Inside a transport robot, a 10 kg battery, 210 mm wide, 240 mm long and 150 mm high, is lowered by hand through a gap in the frame, 255 mm long and centred over the battery's place, and must find its place on the base plate without being seen. From the battery's centre, x across and y along, the base plate has M5 threads at (±117, ±100) for this part and at (±118, 0) for a strap that holds the battery down and sideways, and between them a 180 x 200 mm opening that has to be closed against dirt. Walls of the frame stand at x = ±128, and beyond one end two posts, whose inner corners are at (±103, -127.5). The part keeps the battery from sliding lengthwise, with 300 N in a hard knock; 200 are needed a year.

The strap already holds the battery down and sideways, so I only need a floor and two end stops. One piece of 1.9 mm DC01, cut by laser and bent, gives both, and zinc plating protects it.

The floor is 252 mm wide, covers the opening and has six 5.5 mm holes; the strap's screws pass through it into the base plate.

The lips stand 243 mm apart inside, 1.5 mm clear of each end of the battery. They rise 20 mm, then flare out by 7 mm over another 14 mm. That widens the mouth to 257 mm, so a battery lowered a few millimetres off still slides in.

Each lip is 190 mm wide, so the flare passes between the posts with 8 mm to spare on each side. If 300 N acts at the top of its straight part, it bends with 300 x 20 = 6 N m, about 52 MPa, so 1.9 mm is enough without ribs.

The part in OpenSCAD (millimetres):

```openscad
// Battery tray. Both lips are flared, to catch the pack wherever along y it comes down through the frame.
//
// The origin is the robot's: the battery's centre is at x = 0, y = -175, and the base plate's top at z = 32.76.

$fn = 96;
eps = 0.01;

T_PANEL = 1.9;
T_BASE = 4.76;
CLEAR_M5 = 5.5;  // clearance hole, ISO 273 medium

BASE_Z = 28;
BASE_TOP = BASE_Z + T_BASE;
BATTERY = [210, 240, 150];
BATTERY_Y = -175;
BATTERY_PLAY = 1.5;
BATTERY_Z = BASE_TOP + T_PANEL;
TRAY_HALF = 126;
TRAY_LIP = 20;
TRAY_LIP_HALF = 95;
TRAY_FLARE = [7, 14];
TRAY_SCREWS = corners(234, 200, y = BATTERY_Y);
STRAP_SCREWS = both([[118, BATTERY_Y]]);

end = BATTERY[1] / 2 + BATTERY_PLAY + T_PANEL;
lip = BASE_TOP + TRAY_LIP;

// Each spot and its mirror image across the centre line.
function both(spots) = [for (p = spots, side = [-1, 1]) [side * p.x, p.y]];

function corners(width, length, x = 0, y = 0) =
    [for (v = [-1, 1], u = [-1, 1]) [x + u * width / 2, y + v * length / 2]];

// A whole outline from its first half.
function mirrored(half) =
    concat(half, [for (i = [len(half) - 1 : -1 : 0]) [-half[i].x, half[i].y]]);

function unit(v) = v / norm(v);
function left_of(w) = [-w.y, w.x];

// The line that runs beside these points, on their left.
function offset_line(points, by) =
    let (left = [for (i = [0 : len(points) - 2]) left_of(unit(points[i + 1] - points[i]))])
    [for (i = [0 : len(points) - 1])
        let (m = left[max(i - 1, 0)], n = left[min(i, len(left) - 1)])
        points[i] + (m + n) * by / (1 + m * n)];

// The arc that rounds the corner b on the way from a to c.
function bend(a, b, c, r_left, r_right) =
    let (
        w = unit(b - a),
        v = unit(c - b),
        turn = sign(cross(w, v)),
        r = turn > 0 ? r_left : r_right,
        sweep = acos(w * v),
        side = turn * left_of(w),
        centre = b - w * r * tan(sweep / 2) + side * r,
        start = atan2(-side.y, -side.x),
        steps = ceil($fn * sweep / 360)
    )
    [for (i = [0 : steps])
        let (angle = start + turn * sweep * i / steps)
        centre + r * [cos(angle), sin(angle)]];

// The line through these points, with one radius for left turns and one for right turns.
function rounded(points, r_left, r_right) =
    let (last = len(points) - 1)
    concat(
        [points[0]],
        [for (i = [1 : last - 1])
            each bend(points[i - 1], points[i], points[i + 1], r_left, r_right)],
        [points[last]]
    );

// The section of a bent sheet: one face follows the points, the metal lies on their left, and each bend has the inner radius.
module folded(points, thickness, radius) {
    near = rounded(points, radius + thickness, radius);
    far = rounded(offset_line(points, thickness), radius, radius + thickness);
    polygon(concat(near, [for (i = [len(far) - 1 : -1 : 0]) far[i]]));
}

// Holes that go down from z.
module bores(z, spots, d, depth) {
    for (p = spots)
        translate([p.x, p.y, z - depth - eps])
            cylinder(d = d, h = depth + 2 * eps);
}

module tray() {
    section = mirrored([
        [-end - TRAY_FLARE[0], lip + TRAY_FLARE[1]],
        [-end, lip],
        [-end, BASE_TOP]
    ]);
    floor_half = end - 3 * T_PANEL;

    difference() {
        translate([0, BATTERY_Y, 0])
            rotate([90, 0, 90]) {
                linear_extrude(2 * TRAY_LIP_HALF, center = true)
                    folded(section, T_PANEL, T_PANEL);
                linear_extrude(2 * TRAY_HALF, center = true)
                    translate([-floor_half, BASE_TOP])
                        square([2 * floor_half, T_PANEL]);
            }
        bores(BATTERY_Z, concat(TRAY_SCREWS, STRAP_SCREWS), CLEAR_M5, T_PANEL);
    }
}

tray();
```
